- Closes the short wing stub on a drone's fuselage, where the removable wing meets it, and steadies the tubes that carry the wing.
- Datum: leading edge of the stub's aerofoil; aft along the chord, up from it.
- Stub: chord 390; 37.4 high above the chord at 136 aft, 13.7 deep below it at 62 aft. Its shell is 1.3 thick.
- Sleeves for the wing's tubes pass through: 32 diameter at 125 aft, 16 up; 18 diameter at 258 aft, 13.5 up.
- Two wing tongues, 14 × 6, enter at 42 and 292 aft, both 4 up.
- Power socket 26 × 12.5 at 173 aft, and round signal socket of 15 at 216 aft, both 12 up.
- Load: up to 280 N upward from the wing, at 30 m/s and full lift.
- Dew; 120 a year.

Everything that crosses the wing joint passes through this one plane, so a flat rib can locate it all in a single cut. I laser it from 3 mm plywood and varnish it, except where glue goes: epoxy on varnish holds no better than the varnish. Sleeves, sockets and shell are then bonded to it, and on its inboard face, round the tongue slots, the two blocks for the wing's screws.

The outline lies 1.45 mm inside the stub's surface: 1.3 mm of shell and 0.15 mm of epoxy. It stops at 95% of the chord, ahead of the thin trailing edge.

The sleeve holes are 32.2 and 18.2 mm, which leaves 0.2 mm for glue. If the main sleeve took the whole 280 N, bearing would be 280/(32.2 × 3) = 2.9 MPa. The narrowest wood is just under 4 mm, above each of the two sleeves. It holds because the shell is bonded along the rib's edge there.

The tongues slide in and out at every rigging, so their slots are 14.6 × 6.6 mm. The sockets stay put and get only 0.2 mm.

The model, in OpenSCAD:

```openscad
// Stub rib. y runs aft and z up from the chord, but the aerofoil's leading edge lies at y = 500; x = 0 is the middle of the plywood.

$fn = 96;

BOND = 0.2;   // play of a bonded seat
FILM = 0.15;  // epoxy line under a skin
DRAFT = 3;
HULL_WALL = 1.3;
PLY = 3;
SLOT_PLAY = 0.2;
WING_FOIL = [[0.096, 0.35, 0.78], [0.035, 0.16, 0.34]];  // top, low: height, crest, straight
TRAILING_SHARE = 0.0023;  // half thickness of the trailing edge
TRAILING_LEAST = 0.48;
ROOT_NOSE = 500;
ROOT_CHORD = 390;
JOINERS = [[625, 16, 30], [758, 13.5, 16]];  // main, rear: y, z, outside
SLEEVE_WALL = 0.85;
SLEEVE_PLAY = 0.3;
TONGUE_Z = 4;
TONGUE = [14, 6];
POWER_PLUG_Y = 673;
SIGNAL_PLUG_Y = 716;
ROOT_PLUG_Z = 12;
QS8 = [26, 12.5];
SIGNAL_PLUG_D = 15;
ROOT_SCREW_Y = [542, 792];
CURVE_STEPS = 16;  // facets between two points of a spline

function spread(first, last, count) =
    [for (k = [0 : count - 1]) first + (last - first) * k / (count - 1)];

FOIL_RUNS = [concat(spread(0, 1, 7), spread(1.2, 2, 5)), [2, 3]];

// A point on one side of an aerofoil: t 0 to 1 is its elliptic nose, to 2 its crown, to 3 its straight run.
function ordinate(t, chord, height, crest, straight) =
    t < 1
    ? let (turn = DRAFT + (90 - DRAFT) * t)
        [chord * crest * (1 - cos(turn) / cos(DRAFT)),
         chord * height * (sin(turn) - sin(DRAFT)) / (1 - sin(DRAFT))]
    : let (
        crown = straight - crest,
        run = 1 - straight,
        fall = (chord * height - max(chord * TRAILING_SHARE, TRAILING_LEAST))
            / (crown * crown + 2 * crown * run),
        on_crown = crown * min(t - 1, 1),
        on_run = run * max(t - 2, 0)
    )
        [chord * (crest + on_crown + on_run),
         chord * height - fall * (on_crown * on_crown + 2 * crown * on_run)];

// Slopes of the cubic spline through p, one unit of parameter between points;
// each end takes the slope of the cubic through its four nearest points.
function slopes(p, i = 0, c = 0, d = [0, 0]) =
    let (n = len(p) - 1)
    i == n
    ? [(11 * p[n] - 18 * p[n - 1] + 9 * p[n - 2] - 2 * p[n - 3]) / 6]
    : let (
        ci = i == 0 ? 0 : 1 / (4 - c),
        di = i == 0
            ? (-11 * p[0] + 18 * p[1] - 9 * p[2] + 2 * p[3]) / 6
            : (3 * (p[i + 1] - p[i - 1]) - d) * ci,
        rest = slopes(p, i + 1, ci, di)
    )
        concat([di - ci * rest[0]], rest);

function spline(p) =
    let (m = slopes(p), n = len(p) - 1)
    concat(
        [for (i = [0 : n - 1], k = [0 : CURVE_STEPS - 1])
            let (s = k / CURVE_STEPS, r = 1 - s)
            p[i] * (1 + 2 * s) * r * r + p[i + 1] * s * s * (3 - 2 * s)
                + m[i] * s * r * r - m[i + 1] * s * s * r],
        [p[n]]
    );

function foil_point(nose, chord, foil, side, t, inset) =
    let (
        p = ordinate(t, chord, foil[0], foil[1], foil[2]),
        along = ordinate(t + 0.001, chord, foil[0], foil[1], foil[2])
            - ordinate(t - 0.001, chord, foil[0], foil[1], foil[2]),
        inward = [along[1], -side * along[0]]
    )
    [nose + p[0], side * p[1]] + inward / norm(inward) * inset;

// One side of an aerofoil from its tip aft, inset under its skin, and cut off at y = end.
function foil_side(nose, chord, foil, side, inset, end) =
    let (
        curve = [for (t = FOIL_RUNS[0])
            t == 0 ? [nose + inset, 0] : foil_point(nose, chord, foil, side, t, inset)],
        run = [for (t = FOIL_RUNS[1]) foil_point(nose, chord, foil, side, t, inset)],
        a = run[0],
        b = run[1]
    )
    concat(spline(curve), [a + (b - a) * ((end - a[0]) / (b[0] - a[0]))]);

module aerofoil(nose, chord, foil, inset, end) {
    top = foil_side(nose, chord, foil[0], 1, inset, end);
    low = foil_side(nose, chord, foil[1], -1, inset, end);
    polygon(concat(top, [for (i = [len(low) - 1 : -1 : 1]) low[i]]));
}

LINING = HULL_WALL + FILM;  // depth of what is bonded inside the shells

module slots(places, width, height) {
    for (place = places)
        translate(place)
            square([width + SLOT_PLAY, height + SLOT_PLAY], center = true);
}

module holes(places, d) {
    for (place = places)
        translate(place)
            circle(d = d);
}

function sleeve_d(outside) = outside + SLEEVE_PLAY + 2 * SLEEVE_WALL;

// What passes the root joint.
module root_openings(play) {
    slots([for (y = ROOT_SCREW_Y) [y, TONGUE_Z]], TONGUE[0] + play, TONGUE[1] + play);
    slots([[POWER_PLUG_Y, ROOT_PLUG_Z]], QS8[0], QS8[1]);
    holes([[SIGNAL_PLUG_Y, ROOT_PLUG_Z]], SIGNAL_PLUG_D + BOND);
}

rotate([90, 0, 90])
    linear_extrude(height = PLY, center = true)
        difference() {
            aerofoil(ROOT_NOSE, ROOT_CHORD, WING_FOIL, LINING, ROOT_NOSE + 0.95 * ROOT_CHORD);
            root_openings(0.4);
            for (joiner = JOINERS)
                holes([[joiner[0], joiner[1]]], sleeve_d(joiner[2]) + BOND);
        }
```
